Small job, large number: 1,800 a year, six in each robot. The robot's painted skin panels are 1.5 mm steel sheet and stand upright at the edge of a flat base plate. At six places a panel must be held down to that plate, and must come off again for service.

Datum is the corner where the panel's inner face meets the top of the base plate. An M4 screw comes up through the 4 mm plate, 10.5 inboard of the panel; only its head can be reached, from below. Some panels end up to 3 mm above the plate. No screw may show on the panel's outside. Keep within 30 inboard, 30 up and 40 along the panel.

The load is the panel's own weight and the knocks of daily use, indoors. The piece is painted together with the panel.

The screw comes from below and nobody can hold a nut inside, so the piece must bring its own thread. I make a plain angle of DC01, 1.5 thick like the panel, laser cut and bent once.

One leg is 22 high and is spot welded to the panel's inner face, so nothing shows outside but paint. Even where the panel ends 3 mm above the plate, 19 mm of overlap are left for the welds.

The other leg lies on the base plate and reaches 20 inboard. Its 5.4 hole, 10.5 from the panel, takes an M4 clinch nut, which is pressed in before welding. At 30 long, the angle leaves about 12 of sheet on either side of the hole.

The piece is symmetrical, so one part serves all six places.

The part in CadQuery (millimetres):

```python
"""Shell tab."""

import cadquery as cq

SKIN = 1.5
SHEET = 1.5
CLINCH = {3: (4.2, 6.3, 1.5), 4: (5.4, 7.9, 2), 6: (8.7, 11, 4)}  # hole, body, height
EDGE_SCREW = 12
TAB_WIDTH, TAB_FOOT, TAB_HEIGHT, TAB_HOLE = 30, 20, 22, EDGE_SCREW - SKIN


def angle(length, nut, *holes):
    """An angle along y that is spot welded inside the skin, with its back on x = 0 and its foot on z = 0."""
    return (
        cq.Workplane("XZ")
        .polyline([
            (0, 0),
            (TAB_FOOT, 0),
            (TAB_FOOT, SHEET),
            (SHEET, SHEET),
            (SHEET, TAB_HEIGHT),
            (0, TAB_HEIGHT),
        ])
        .close()
        .extrude(length / 2, both=True)
        .edges(cq.selectors.NearestToPointSelector((SHEET, 0, SHEET)))
        .fillet(SHEET)
        .edges("<X and <Z")
        .fillet(2 * SHEET)
        .copyWorkplane(cq.Workplane("XY", origin=(0, 0, SHEET)))
        .pushPoints([(TAB_HOLE, y) for y in holes])
        .hole(nut[0])
    )


result = angle(TAB_WIDTH, CLINCH[4], 0)
```
